- Ties together the tops of the two posts on which a drone propeller's blades pivot, and keeps the blades on them.
- Datum: the rotor's axis.
- Posts: 14 mm across, 42 mm to each side of the axis, level on top, each with an M8 screw from above.
- Directly underneath, a plastic washer 36 mm across surrounds each post and must be covered.
- Each blade pulls its post outward with an estimated 4 kN at 1,950 rpm. The pull acts at half the post's height, so half of it reaches the top.
- Outdoors, with spray drift; it has to stay balanced.
- Quantity: 80,000 a year.

Without a tie the posts would stand as cantilevers under 4 kN each. The tie only has to take tension and cover the washers, so a flat plate will do, pierced and blanked in one stroke. That also keeps its holes true to its outline, which helps balance. I choose 6061-T6, anodised against the spray.

The plate is 122 x 38 mm, 1 mm larger all round than the washers. Two 8.4 mm holes take the M8 screws. There is also a 20 mm hole in the middle, and that is the weakest section: (38 − 20) x 3.42 = 62 mm². With 2 kN in the strap it sees 32 MPa, far below the alloy's yield. The plate is the same on both faces, so it can't be fitted upside down.

The model, in FreeCAD:

```python
"""Clamp strap."""

import FreeCAD as App
import Part
from FreeCAD import Vector

SHAFT_HEAD = 20
BLADE_PIVOT = 42
STRAP_T = 3.42
STRAP_HOLE = 8.4
WASHER_D = 36

BLADE_POSTS = [(BLADE_PIVOT, 0), (-BLADE_PIVOT, 0)]

length = 2 * BLADE_PIVOT + WASHER_D + 2
width = WASHER_D + 2
strap = Part.makeBox(length, width, STRAP_T, Vector(-length / 2, -width / 2, 0))
upright = [e for e in strap.Edges if e.BoundBox.ZLength > STRAP_T / 2]
strap = strap.makeFillet(WASHER_D / 2, upright)

holes = [Part.makeCylinder(STRAP_HOLE / 2, STRAP_T + 2, Vector(x, y, -1)) for x, y in BLADE_POSTS]
holes.append(Part.makeCylinder(SHAFT_HEAD / 2, STRAP_T + 2, Vector(0, 0, -1)))

result = strap.cut(holes)
Part.show(result)
```
